The base stands a 5 kg welding robot on the floor and holds the still half of its waist gear; heights are from the sole, and x runs forward from the waist axis, A1. The gear's 146 mm spigot sits on a face at height 155, with nine M10 threads on a 116 mm circle screwed from below; four M16 bolts go down at ±128 mm both ways into a 15 mm floor plate, which has two 8 mm dowels at (94, 138) and (−94, −138) and is held to the floor by four M12 anchors on a 260 mm circle, put in through the foot; on a rear face at x = −141 sit a junction box (four M6 at ±37 mm, heights 96 and 138) and a stop piece (two M10 at height 186 and two 10 mm dowels at 168, all at ±11 mm), and a 37 mm harness enters from the box at height 117 and leaves up the axis, through a 58 mm sleeve pressed into the top. An 84 × 2 mm O-ring seals the gear's face, and its grease drains at an M8 plug in the tower. A sheet steel drum 318 mm across, in two halves, stands round the tower on three M6 at height 11: left, right and in front. Peak loads are 1400 N·m of tilt and 1100 N·m of twist, the stop taking the twist 175 mm from the axis; 400 a year, for dusty indoor shops.

The base moves with no axis, so its weight costs no motor torque, and ductile iron gives more stiffness than aluminium. It is sand cast sole down over one core, because the harness needs a hollow tower anyway.

The tower tapers from about 212 to 176 mm with a 9 mm wall. Its top is 19 mm thick, spot-faced to 17 under the M10 heads, which are reached through the open sole. A 40 mm duct leads the harness in.

The foot is 22 mm thick, stepped down to 12 mm at the M16 seats. Tilt loads each of two bolts with 1400 / (2 × 0.28) = 2.5 kN, little for an M16.

The stop sees 1100 / 0.175 = 6.3 kN. It bolts to a horn 50 mm wide that rises from the duct's boss, so the blow goes through the boss into the tower.

CAD program (FreeCAD, mm):

```python
"""Base."""

import math
import FreeCAD as App
import Part
from FreeCAD import Vector

FRONT, BACK, LEFT, RIGHT, UP, DOWN = Vector(1, 0, 0), Vector(-1, 0, 0), Vector(0, 1, 0), Vector(0, -1, 0), Vector(0, 0, 1), Vector(0, 0, -1)
STOCK = 3  # machining stock on castings
DRAFT = 2  # degrees
PRESS, SLIP = 0.02, 0.03  # a dowel's reamed hole under its size, and over it
PITCH = {3: 0.5, 4: 0.7, 5: 0.8, 6: 1, 8: 1.25, 10: 1.5, 12: 1.75, 16: 2}
TAP_DRILL = {3: 2.5, 4: 3.3, 5: 4.2, 6: 5, 8: 6.8, 10: 8.5, 12: 10.2, 16: 14}
CLEAR = {3: 3.4, 4: 4.5, 5: 5.5, 6: 6.6, 8: 9, 10: 11, 12: 13.5, 16: 18}


def place(at, way=UP, turn=0):
    """Puts a piece's origin at a point, with its z along way."""
    return App.Placement(at, App.Rotation(UP, way) * App.Rotation(UP, turn))


def polar(r, angle):
    return r * math.cos(math.radians(angle)), r * math.sin(math.radians(angle))


def spread(count, start=0):
    return [start + 360 * k / count for k in range(count)]


def circle(at, d, angles):
    """Points on a bolt circle."""
    return [at + Vector(*polar(d / 2, a), 0) for a in angles]


def shifted(points, way, by):
    return [p + way * by for p in points]


def outline(corners, at=Vector(0, 0, 0), up=LEFT):
    """A closed wire through corners (u, v), or (u, v, radius) where they are rounded."""
    points = [at + FRONT * c[0] + up * c[1] for c in corners]
    ends, arcs = [], []
    for i, corner in enumerate(corners):
        p = points[i]
        if len(corner) > 2:
            radius = corner[2]
            a = (points[i - 1] - p).normalize()
            b = (points[(i + 1) % len(points)] - p).normalize()
            half = a.getAngle(b) / 2
            reach = radius / math.tan(half)
            start, end = p + a * reach, p + b * reach
            middle = p + (a + b).normalize() * (radius / math.sin(half) - radius)
            ends.append((start, end))
            arcs.append([Part.Arc(start, middle, end).toShape()])
        else:
            ends.append((p, p))
            arcs.append([])
    edges = []
    for i, arc in enumerate(arcs):
        edges.append(Part.LineSegment(ends[i - 1][1], ends[i][0]).toShape())
        edges += arc
    return Part.Wire(edges)


def plate(w, h, radius, at):
    return outline([(u * w / 2, v * h / 2, radius) for u, v in ((-1, -1), (1, -1), (1, 1), (-1, 1))], at)


def drafted(w, h, radius, at, height, taper):
    """A rounded block that narrows upward by taper degrees on each side."""
    inset = height * math.tan(math.radians(taper))
    top = plate(w - 2 * inset, h - 2 * inset, radius - inset, at + UP * height)
    return Part.makeLoft([plate(w, h, radius, at), top], True, True)


def revolved(corners, points, way=UP, turn=0):
    """Revolves the half section (r, z) about an axis through each point. turn: the angle of the seam."""
    solid = Part.Face(outline(corners, up=UP)).revolve(Vector(0, 0, 0), UP, 360)
    return [solid.transformed(place(p, way, turn).toMatrix()) for p in points]


def flat(at, way, w, h, stock=STOCK):
    """A milled face of w by h about a point."""
    box = Part.makeBox(w, h, stock + 1, Vector(-w / 2, -h / 2, 0))
    return [box.transformed(place(at, way).toMatrix())]


def bore(at, way, d, depth, fit=False):
    """A round pocket under a point. fit: a bored seat with a lead-in."""
    r, lead = d / 2, 0.5 if fit else 0
    mouth = [(r, -lead), (r + lead, 0)] if lead else [(r, 0)]
    return revolved([(0, -depth), (r, -depth), *mouth, (0, 0)], [at], way)


def spots(at, way, d, depth):
    """Spot faces under several points."""
    return revolved([(0, -depth), (d / 2, -depth), (d / 2, 1), (0, 1)], at, way)


def holes(at, way, d, depth, tap=0, seat=(), above=0):
    """Drilled holes under points. tap: the depth of a thread of size d. seat: a counterbore (d, depth).
    above: metal that stands over the points."""
    core = (TAP_DRILL[d] if tap else d) / 2
    steps = [(0, -depth - 0.6 * core), (core, -depth)]
    if tap:
        steps += [(core, -tap), (d / 2, -tap)]
    if seat:
        steps += [(d / 2, -seat[1]), (seat[0] / 2, -seat[1])]
    return revolved([*steps, (steps[-1][0], above), (0, above)], at, way)


def tapped(points, way, size, depth, above=0):
    """Blind threads, drilled three pitches deeper."""
    return holes(points, way, size, depth + 3 * PITCH[size], depth, above=above)


def gauge(points, way):
    """Mastering holes. Those of an axis's two links are parallel and in one plane at its zero, and only there do the gauge's ground pins enter them:
    to 0.2 degrees, where one motor turn is 3 or more. The motor resolver's angle at zero is stored in the junction box"""
    return holes(points, way, 4, 7, above=2)


def radial(r, angle, z, *size, **words):
    """A hole toward the z axis."""
    return holes([Vector(*polar(r, angle), z)], Vector(*polar(1, angle), 0), *size, **words)


A1_CARRIER = 146
A1_OUTPUT = (116, (-20, 0, 20))  # (bolt circle, angles within each of three groups)
PILOT = 4  # how deep a carrier or a motor's spigot sits in its recess
GREASE_PLUG = 8
FACE_RINGS, CORD, GLAND = {"A1": 84, "A2": 56, "A3": 40}, 2, 1.6  # the O-ring under each carrier: its bore, its cord and its recess
FOOT, FOOT_T, FOOT_CORNER = 304, 22, 30
ANCHOR = 128  # the four M16 bolts from the axis
STEP_AT, STEP_D, STEP_Z = 142, 78, 14  # round them the foot's corners are stepped down
DRUM_D = 318
DRUM_T = 1.5
A1_Z = 155  # the A1 reducer's carrier stands here
TOWER_D, TOWER_WALL = (212, 176), 9  # at the foot and at the top
SLEEVE_D = 58
DUCT_X, DUCT_Z, DUCT_D, DUCT_W = -141, 117, 40, 100  # the harness's way from the junction box into the tower
TAB_R, TAB_Z = DRUM_D / 2 - DRUM_T - 0.25, 11  # the drum's screws: one on each side, and one in front that holds both halves
TOWER_TOP = A1_Z + PILOT
HORN, HORN_TOP = (-129, 28, 50), 197  # the horn that carries the A1 stop: its middle, its thickness and its width
STOP_BOLTS, STOP_PINS = ([Vector(DUCT_X, v * 11, z) for v in (-1, 1)] for z in (186, 168))
FLOOR_ANCHORS = circle(Vector(0, 0, 0), 260, spread(4, 45))  # the floor's M12 anchors go in through the foot, with the drum off
DRAIN_ANGLE, DRAIN_Z = 30, A1_Z - 9  # A1's grease goes in above the reducer, down through it, and out here
BASE_DRAIN = radial(90, DRAIN_ANGLE, DRAIN_Z, GREASE_PLUG, 54, 14, above=1)
GAUGE_Y = 14
BASE_GAUGE = gauge([Vector(TAB_R, GAUGE_Y, TAB_Z)], FRONT)
ANCHOR_SEAT = STEP_Z - 2
ANCHORS = [Vector(u * ANCHOR, v * ANCHOR, ANCHOR_SEAT) for u in (-1, 1) for v in (-1, 1)]
FOOT_PINS = [Vector(v * 94, v * 138, 0) for v in (1, -1)]  # two dowels find the floor plate again, the second in a slot
FOOT_SLOT, FOOT_SLOT_WAY = (12, 8 + SLIP, 12), Vector(FOOT_PINS[0]).normalize()  # length, width, depth
ANCHOR_HOLES = holes(shifted(ANCHORS, DOWN, ANCHOR_SEAT), DOWN, CLEAR[16], STEP_Z + 1)
ANCHOR_SEATS = spots(shifted(ANCHORS, UP, 3), UP, 33, 3)
OUTPUT_BOLTS = circle(Vector(0, 0, A1_Z - 19), A1_OUTPUT[0], [g + a for g in spread(3, 90) for a in A1_OUTPUT[1]])
CARRIER_HOLES = holes(OUTPUT_BOLTS, DOWN, CLEAR[10], 27, seat=(18, 2), above=1)
DUCT_BOLTS = [Vector(DUCT_X, v * 37, DUCT_Z + w * 21) for v in (-1, 1) for w in (-1, 1)]
DRUM_BOLTS = [tapped(shifted([Vector(0, 0, TAB_Z)], way, TAB_R), way, 6, 12) for way in (RIGHT, LEFT, FRONT)]
BASE_CUTS = {
    "sole": [flat(Vector(0, 0, 0), DOWN, DRUM_D + 10, DRUM_D + 10), CARRIER_HOLES, ANCHOR_HOLES, holes(FOOT_PINS, DOWN, 8 + SLIP, FOOT_T + 3),
             holes(FLOOR_ANCHORS, DOWN, 22, FOOT_T + 2)],
    "top": [flat(Vector(0, 0, TOWER_TOP), UP, TOWER_D[1] + 6, TOWER_D[1] + 8), bore(Vector(0, 0, TOWER_TOP), UP, A1_CARRIER, PILOT, True),
            bore(Vector(0, 0, A1_Z), UP, FACE_RINGS["A1"] + 2 * CORD, GLAND), bore(Vector(0, 0, A1_Z - GLAND), UP, SLEEVE_D, 19.5, True), ANCHOR_SEATS,
            holes([Vector(*polar(37, DRAIN_ANGLE), A1_Z - GLAND)], UP, 6, A1_Z - GLAND - DRAIN_Z)],
    "duct": [flat(Vector(DUCT_X, 0, DUCT_Z + 24), BACK, 124, DUCT_W + 28, 6), tapped(DUCT_BOLTS, BACK, 6, 12), holes(STOP_BOLTS, BACK, 10, 31, 29),
             holes(STOP_PINS, BACK, 10 - PRESS, 17)],
}
TAB_FLATS = [flat(Vector(0, v * (TAB_R + 8), FOOT_T + 1), DOWN, 90, 16, FOOT_T + 1) for v in (-1, 1)]
FRONT_FLAT = flat(Vector(TAB_R + 8, 0, FOOT_T + 1), DOWN, 16, 90, FOOT_T + 1)


def base_skin():
    """The base as moulded: a square foot under a tower, with a boss and a horn at the rear."""
    low, top, (r0, r1) = -STOCK, TOWER_TOP + STOCK, (d / 2 for d in TOWER_D)
    foot = drafted(FOOT + 2, FOOT + 2, FOOT_CORNER, Vector(0, 0, low), FOOT_T + STOCK, DRAFT)
    tower = revolved([(0, low), (DRUM_D / 2 + 1.5, low), (DRUM_D / 2 + 0.5, FOOT_T), (r0, FOOT_T, 10), (r1, top), (0, top)],
                     [Vector(0, 0, 0)], turn=157.5)
    skin = foot.multiFuse(tower).removeSplitter()
    steps = []
    for u in (-1, 1):
        for v in (-1, 1):
            steps += revolved([(0, STEP_Z), (STEP_D / 2 - 0.5, STEP_Z, 2), (STEP_D / 2, FOOT_T + 1), (0, FOOT_T + 1)],
                              [Vector(u * STEP_AT, v * STEP_AT, 0)], turn=math.degrees(math.atan2(v, u)))
    skin = skin.cut(steps)
    boss = drafted(90, DUCT_W + 12, 8, Vector(DUCT_X + 40, 0, FOOT_T - 1), A1_Z - FOOT_T - 1, 1)
    horn = drafted(*HORN[1:], 5, Vector(HORN[0], 0, A1_Z - 4), HORN_TOP - A1_Z + 4, 1)
    return skin.fuse(boss).fuse(horn).removeSplitter()


def base_core():
    """The tower's hollow, open below, with the duct and the sleeve's hole. It ends in one print below and one above; the duct ends at the mould's wall."""
    r0, r1 = (d / 2 - TOWER_WALL + 3 for d in TOWER_D)
    hollow = revolved([(0, -STOCK - 30), (r0 - 1, -STOCK - 30), (r0, -STOCK), (r1, A1_Z - 19, 8), (SLEEVE_D / 2 - 4, A1_Z - 19),
                       (SLEEVE_D / 2 - 6, TOWER_TOP + 30), (0, TOWER_TOP + 30)], [Vector(0, 0, 0)], turn=180)[0]
    duct = drafted(80, DUCT_W - 14, 10, Vector(DUCT_X + 47, 0, -STOCK), DUCT_Z - 32, 1)
    rod = revolved([(0, 0), (DUCT_D / 2, 0), (DUCT_D / 2, 90), (0, 90)], [Vector(DUCT_X - STOCK, 0, DUCT_Z)], FRONT, 90)[0]
    return hollow.fuse(duct).fuse(rod).removeSplitter()


def slot(length, width, depth):
    r = width / 2
    x = length / 2 - r
    wire = Part.Wire([
        Part.LineSegment(Vector(-x, -r, 0), Vector(x, -r, 0)).toShape(),
        Part.Arc(Vector(x, -r, 0), Vector(x + r, 0, 0), Vector(x, r, 0)).toShape(),
        Part.LineSegment(Vector(x, r, 0), Vector(-x, r, 0)).toShape(),
        Part.Arc(Vector(-x, r, 0), Vector(-x - r, 0, 0), Vector(-x, -r, 0)).toShape(),
    ])
    return Part.Face(wire).extrude(UP * depth)


base = base_skin().cut(base_core())
for features in BASE_CUTS.values():
    for cutters in features:
        base = base.cut(cutters)
for cutters in (*TAB_FLATS, FRONT_FLAT, *DRUM_BOLTS, BASE_DRAIN, BASE_GAUGE):
    base = base.cut(cutters)
foot_slot = slot(*FOOT_SLOT).transformed(App.Placement(FOOT_PINS[1], App.Rotation(FRONT, FOOT_SLOT_WAY)).toMatrix())
base = base.cut(foot_slot)

result = base
Part.show(result)
```
